This part joins a robot's shoulder motor to its strain-wave reducer, and both to the base. Datum: the reducer's mounting face, z = 0, with the reducer above.

- Reducer: flange 138 mm, pilot 90 mm reaching 3 mm down, twelve 6.6 mm holes on a 125 mm circle from 0°. Its wave generator must bear on the motor shaft's end at z = +10; its 26 mm hub reaches down to z = −4.
- Motor, below: shaft 14 x 30 mm, pilot 50 x 2.5, four 5.5 mm holes on 70 mm at 45°.
- Base: a seat at z = −9 in a 142 mm recess, with an 88 mm bore, 15 mm deep. It has M6 threads under the reducer's holes, except at 0, 90, 180 and 270°.

The joint tilts with 293 N m and twists with 98 N m. Grease must stay out of the motor. Motor and reducer must hold together before they go into the base. We need 600 a year.

The shaft is 30 mm long and must end 10 mm above the datum, so the motor's face lies at z = −20 and the part is 20 mm high. All fits are round and share one axis, so I turn it from 6061-T6 and then drill it.

A 138 mm flange, 9 mm thick, fills the space between seat and reducer. Eight plain holes let long screws clamp reducer and flange to the base. Tilt pulls the worst of them with 4 × 293 / (8 × 0.125) = 1.2 kN, which is little for M6. The four holes without a thread below get M6 threads in the flange, and these hold the reducer on the bench.

A spigot of 87.92 mm centres the part in the base. Inside, a 28 mm seat takes a 14 x 28 x 7 lip seal, and a step round the pilot takes a 1.5 mm O-ring. The motor's M5 holes are blind, with 2.7 mm left above their points, so grease can't leak through them.

CAD program (FreeCAD, mm):

```python
"""Shoulder adapter."""

import math
import FreeCAD as App
import Part
from FreeCAD import Vector


def top(z):
    return App.Placement(Vector(0, 0, z), App.Rotation())


def bottom(z):
    return App.Placement(Vector(0, 0, z), App.Rotation(Vector(1, 0, 0), 180))


def polar(radius, angle):
    return radius * math.cos(math.radians(angle)), radius * math.sin(math.radians(angle))


def circle_of(diameter, count, start=0):
    return [polar(diameter / 2, start + 360 * k / count) for k in range(count)]


def lean(height, angle):
    return height * math.tan(math.radians(angle))


PITCH = {2: 0.4, 3: 0.5, 4: 0.7, 5: 0.8, 6: 1, 8: 1.25, 10: 1.5, 32: 1.5}
CLEAR = {2: 2.4, 3: 3.4, 4: 4.5, 5: 5.5, 6: 6.6, 8: 9, 10: 11}
DRILL_POINT = 140
SPIGOT_PLAY = 0.08
LEAD_IN = 0.5
GLAND_WIDTH = 2.2
GLAND_DEPTH = 1.15
JOINT_SERVO = dict(pilot=50, circle=70)
SERVO_PILOT = 2.5
SIZE_32 = dict(flange=138, pilot=90, circle=125, bolts=12, thread=6)
REDUCER_PILOT = 3
DECK_BORE = 88
ADAPTER_HEIGHT = 20
SHOULDER_ADAPTER_D, SHOULDER_ADAPTER_FLANGE = SIZE_32["flange"], 9
SEAL_D, SEAL_WIDTH, SEAL_Z, ADAPTER_THROAT, HUB_ROOM = 28, 7, -13, 22, 40
SHOULDER_POINTS = circle_of(SIZE_32["circle"], SIZE_32["bolts"])  # every third screw joins reducer and adapter; the others go on into the deck
MOTOR_TAPS = dict(plane=bottom(-ADAPTER_HEIGHT), points=circle_of(JOINT_SERVO["circle"], 4, 45), d=5, depth=13, thread=10.5)  # 60 mm servo flange
SHOULDER_REDUCER_TAPS = dict(plane=top(0), points=SHOULDER_POINTS[::3], d=SIZE_32["thread"], depth=SHOULDER_ADAPTER_FLANGE,
                             thread=SHOULDER_ADAPTER_FLANGE, through=True)
SHOULDER_ADAPTER_HOLES = dict(plane=top(0), points=[point for k, point in enumerate(SHOULDER_POINTS) if k % 3],
                              d=CLEAR[SIZE_32["thread"]], depth=SHOULDER_ADAPTER_FLANGE, through=True)


def turned(profile):
    """The solid that an (r, z) outline sweeps about z."""
    points = [Vector(r, 0, z) for r, z in profile]
    face = Part.Face(Part.makePolygon(points + points[:1]))
    return face.revolve(Vector(0, 0, 0), Vector(0, 0, 1), 360)


def drill(plane, points, d, depth, thread=0, through=False):
    """The tools for a hole pattern: threads at their major diameter, blind holes with the drill's point."""
    r = d / 2
    core = r - PITCH[d] / 2 if 0 < thread < depth else r
    profile = [(0, 0), (r, 0)]
    if core < r:
        profile += [(r, -thread), (core, -thread)]
    point = 0 if through else lean(core, 90 - DRILL_POINT / 2)
    tool = turned(profile + [(core, -depth), (0, -depth - point)])
    return [tool.transformed((plane * App.Placement(Vector(x, y, 0), App.Rotation())).toMatrix()) for x, y in points]


def adapter_bore(size):
    """From the reducer's face to the motor's: O-ring seat, pilot, room for the hub, seal seat, motor pilot."""
    pilot, seal, motor = size["pilot"] / 2, SEAL_D / 2, JOINT_SERVO["pilot"] / 2
    pilot_floor, seal_mouth, motor_floor = -REDUCER_PILOT - 0.5, SEAL_Z + SEAL_WIDTH, SERVO_PILOT + 0.5 - ADAPTER_HEIGHT
    front = [(pilot + GLAND_WIDTH, 0), (pilot + GLAND_WIDTH, -GLAND_DEPTH), (pilot, -GLAND_DEPTH), (pilot, pilot_floor),
             (HUB_ROOM / 2, pilot_floor), (HUB_ROOM / 2, seal_mouth), (seal + LEAD_IN, seal_mouth), (seal, seal_mouth - 2 * LEAD_IN),
             (seal, SEAL_Z), (ADAPTER_THROAT / 2, SEAL_Z)]
    back = [(ADAPTER_THROAT / 2, motor_floor), (motor, motor_floor), (motor, LEAD_IN - ADAPTER_HEIGHT), (motor + LEAD_IN, -ADAPTER_HEIGHT)]
    return front, back


def stepped(*steps):
    """The outside of stacked (diameter, z0, z1) steps, with both ends chamfered."""
    line = [point for d, z0, z1 in steps for point in ((d / 2, z0), (d / 2, z1))]
    (r0, z0), (r1, z1) = line[0], line[-1]
    return [(r0 - LEAD_IN, z0), (r0, z0 + LEAD_IN), *line[1:-1], (r1, z1 - LEAD_IN), (r1 - LEAD_IN, z1)]


SHOULDER_ADAPTER_OUTSIDE = stepped((DECK_BORE - SPIGOT_PLAY, -ADAPTER_HEIGHT, -SHOULDER_ADAPTER_FLANGE), (SHOULDER_ADAPTER_D, -SHOULDER_ADAPTER_FLANGE, 0))

front, back = adapter_bore(SIZE_32)
adapter = turned(SHOULDER_ADAPTER_OUTSIDE + front + back)
adapter = adapter.cut(drill(**MOTOR_TAPS) + drill(**SHOULDER_REDUCER_TAPS) + drill(**SHOULDER_ADAPTER_HOLES))

result = adapter
Part.show(result)
```
